A gripper's adapter plate has to be centred on a robot's tool flange, but both have a recess there and neither has a spigot. Each recess is 80 mm in diameter to H7, 6.1 mm deep in the flange and 6 mm in the plate, and screws and a dowel elsewhere clamp the joint and set its angle. What goes between them must centre the two, take up to 1.8 kN sideways if the screws slip, and leave the 42 mm cable passage out of the wrist open; one is needed for each of 400 robots a year.

Two facing recesses call for a loose ring that sits half in each. It is turned from 6061 tube and tumbled, light enough for the end of the arm and quick to make.

The ring is 11.5 mm long, against 12.1 mm of combined depth. The 0.6 mm left over lets the flange and plate meet face to face: at the usual ISO 2768-m tolerances, ±0.2 mm on the ring and on the flange's recess and ±0.1 mm on the plate's, at least 0.1 mm stays free, where a 12 mm ring could hold them 0.4 mm apart. Its outside is 79.97 mm, which slips into both H7 recesses by hand and centres them closely.

The bore is 50 mm, wider than the 42 mm passage, so the cables keep its full width. This leaves a wall of 15 mm. The ring's chamfers and the 0.8 mm lead-ins of the recesses leave the ring about 4 mm to bear on in each. If the screws slip, 1.8 kN on 80 × 4 mm presses at under 6 MPa, which the aluminium carries easily. All edges are chamfered 0.5 mm to start into the recesses.

The model, in build123d:

```python
"""Pilot ring."""

import math
from build123d import *

PILOT_PLAY = 0.03  # off each spigot; the seats are H7
NOSES = {"Rod": (41, 4), "Fork": (57, 4), "Wrist": (67, 4), "Elbow": (89, 6)}
SHIM = 1
LINK_SPACING = 2 * NOSES["Elbow"][1]
TOOL_PILOT = 80


def rounded(*corners):
    """The outline through corners (x, y) or (x, y, radius)."""
    points, ends, edges = [Vector(c[0], c[1]) for c in corners], [], []
    for k, p in enumerate(points):
        u, v = (points[k - 1] - p).normalized(), (points[(k + 1) % len(points)] - p).normalized()
        r, half = corners[k][2] if len(corners[k]) > 2 else 0, math.radians(u.get_angle(v)) / 2
        ends.append((p + u * (r / math.tan(half)), p + (u + v).normalized() * (r / math.sin(half) - r), p + v * (r / math.tan(half))) if r else (p,))
    for k, end in enumerate(ends):
        if len(end) > 1:
            edges.append(Edge.make_three_point_arc(*end))
        edges.append(Edge.make_line(end[-1], ends[(k + 1) % len(ends)][0]))
    face = Face(Wire(edges))
    return face if face.normal_at().Z > 0 else -face


def half_section(*corners):
    """The sketch of a round piece: corners (radius, z) or (radius, z, fillet)."""
    return Plane.XZ * rounded(*corners)


def lathe_work(outside, inside=()):
    """A round piece from its outside and its bore, both listed with z rising."""
    with BuildPart() as part:
        revolve(half_section(*outside, *(inside[::-1] or [(0, outside[-1][1]), (0, outside[0][1])])), Axis.Z)
    return part.part


def ring_outline(bore, d, long, edge=0.5):
    a, b = bore / 2, d / 2
    return [(b - edge, 0), (b, edge), (b, long - edge), (b - edge, long)], [(a + edge, 0), (a, edge), (a, long - edge), (a + edge, long)]


RINGS = {"rod_spacer": (35.05, NOSES["Rod"][0], 5), "link_sleeve": (80.05, 95, 27), "link_spacer": (80.05, NOSES["Elbow"][0], LINK_SPACING - SHIM),
         "link_cup_spacer": (113, 124.8, LINK_SPACING), "pinion_washer": (11, 46, 5), "pilot_ring": (50, TOOL_PILOT - PILOT_PLAY, 11.5)}  # the pilot ring is 0.6 shorter than its two recesses, so that their faces meet

result = lathe_work(*ring_outline(*RINGS['pilot_ring']))
```
